This is the pressure-bearing barrel round the electronics of an underwater vehicle, for 300 m (3 MPa outside). An identical flange plugs each end, with shoulders 300 apart and 114.3 across. From the shoulder, each plug is 103.95 in diameter and 19.1 long, with 2.62 mm O-rings at 10 and 15 in grooves of 100.0 root diameter. At 5.2 it has a groove 3 wide, 101.76 at the root, for a 2.6 mm nylon cord that must lock the flange and be drawn out by hand. Opposite the place where the cord enters, a 2.5 mm pin stands 3 proud at 1.9. The electronics, 103.2 across, slide through. Two rubber-lined clamps 25 wide, bored to suit, grip it 36 and 186 from one end. 50 a year, for fresh and salt water.

I start from drawn 6061-T6 tube and turn it, since only the ends need much work. The bore is 104.16: it leaves 2.08 over the groove roots and squeezes the O-rings by 21%.

The outside is 112, a wall of 3.92. Hoop stress is 3 × 56 / 3.92 = 43 MPa. Buckling decides: even without help from the flanges, 2E/(1 − ν²) × (t/D)³ gives 7.4 MPa, 2.5 times the load. The wall also has room for the cord's groove, 1.8 deep, with 2.1 left outside it.

That groove would cut the O-rings as they pass. I therefore widen the mouth by 0.7 a side over its first 6.9 mm, so the rings go by free, then close on a 25° ramp. A window 26 long lets the cord in along the tangent, and a slot opposite takes the pin. Both lie seaward of the O-rings, so neither needs a seal. Anodising protects it.

The model, in FreeCAD:

```python
"""Main tube, along z with its middle at the origin. The flanges' shoulders meet its ends at z = 150 and -150; LOCK_Z and MOUTH_Z count from each end, negative inward."""

import FreeCAD as App
import Part
from FreeCAD import Vector

SIDES = (1, -1)
BORE = 104.16
OUTSIDE = 112
TUBE_L = 300
LOCK_Z = -5.2
LOCK_GROOVE = 3
LOCK_OUT = 1.8
LOCK_WINDOW = (26, 5.5)
MOUTH, MOUTH_Z = 0.7, (-6.9, -8.4)  # the O-rings pass groove, window and slot free in the wider mouth, and close on a 25 degree ramp
KEY_SLOT = (3, 4.5)
CLEAR = 1  # the cutters start this far outside the tube


def section(corners):
    """A face in the XZ plane through corners (radius, z)."""
    points = [Vector(x, 0, z) for x, z in corners]
    return Part.Face(Part.makePolygon(points + points[:1]))


def groove(radius, root, middle, width):
    return [(radius, middle - width / 2), (root, middle - width / 2), (root, middle + width / 2), (radius, middle + width / 2)]


def tube_section():
    end, r = TUBE_L / 2, BORE / 2
    half = [(r, end + MOUTH_Z[1]), (r + MOUTH, end + MOUTH_Z[0]), *groove(r + MOUTH, r + LOCK_OUT, end + LOCK_Z, LOCK_GROOVE),
            (r + MOUTH, end - 1), (r + MOUTH + 0.4, end), (OUTSIDE / 2, end)]
    return half + [(radius, -z) for radius, z in reversed(half)]


def slot(middle, along, length, width, depth):
    """A round-ended slot cutter, its length along a direction in XZ, running depth along y from middle."""
    reach = along * ((length - width) / 2)
    tip = along * (width / 2)
    side = along.cross(Vector(0, 1, 0)) * (width / 2)
    a, b = middle - reach, middle + reach
    edges = [
        Part.LineSegment(a + side, b + side),
        Part.Arc(b + side, b + tip, b - side),
        Part.LineSegment(b - side, a - side),
        Part.Arc(a - side, a - tip, a + side),
    ]
    face = Part.Face(Part.Wire([e.toShape() for e in edges]))
    return face.extrude(Vector(0, depth, 0))


tube = section(tube_section()).revolve(Vector(0, 0, 0), Vector(0, 0, 1), 360)

# takes the key pin
key_slots = [slot(Vector(0, -OUTSIDE / 2 - CLEAR, s * TUBE_L / 2), Vector(0, 0, 1),
                  2 * KEY_SLOT[1], KEY_SLOT[0], 6 + CLEAR) for s in SIDES]

# lets the cord in
windows = [slot(Vector(0, OUTSIDE / 2 + CLEAR, s * (TUBE_L / 2 + LOCK_Z)), Vector(1, 0, 0),
                LOCK_WINDOW[0], LOCK_GROOVE, -LOCK_WINDOW[1] - CLEAR) for s in SIDES]

result = tube.cut(key_slots + windows).removeSplitter()
Part.show(result)
```
